A sheet-metal box in a floor scrubber holds the computer and the safety relay, and water may splash on it. Seal its lid.

The box's rim is the bare edge of 1.5 mm sheet, a rectangle of 300 × 250 mm outside. Its walls stop 3.5 mm short of each corner, and sealant closes these gaps. The lid is a flat sheet with its two short sides bent down over the box. Inside it is 300 mm wide between these sides and 254 mm long. With the lid screwed down, 2 mm is left between rim and lid.

From the middle of the lid, x along the 300 mm side, two vent openings of 58 mm lie at 75, −60 and at −86, 70. They must stay open.

Technicians open the lid now and then, and the seal should stay with it. Temperatures are 5 to 40 °C. 1,500 a year.

The lid is thin and held by a few screws, so the seal must give way under little force and follow an uneven rim. Closed-cell foam does that and doesn't soak up water. Solid rubber would bow the lid between its screws.

The foam is 3 mm thick. The 2 mm gap squeezes it by 1 mm, a third of its height, which leaves some reserve where the folded rim is low.

It is a closed frame, 300 × 254 mm outside and 280 × 232 inside, die cut from sheet in one piece so that no corner has a joint. It fits between the lid's bent sides, which place it along the 300 mm when it is glued in. Along the 254 mm nothing stops it, so there it is set flush with the lid's edges.

The rim's edge is only 1.5 mm wide, but the frame is 10 to 11 mm wide. That gives the glue a hold, and the rim still lands on foam if the lid sits a little off. Both vents lie well inside the opening.

CAD program (OpenSCAD, mm):

```openscad
// Box gasket.

$fn = 96;

BOX = [300, 250, 62];
FOAM = 3;
eps = 0.01;

module oblong(width, height, radius) {
    offset(r = radius)
        square([width - 2 * radius, height - 2 * radius], center = true);
}

module gasket() {
    difference() {
        linear_extrude(FOAM)
            oblong(BOX[0], BOX[1] + 4, 3);
        translate([0, 0, -eps])
            linear_extrude(FOAM + 2 * eps)
                oblong(BOX[0] - 20, BOX[1] - 18, 3);
    }
}

gasket();
```
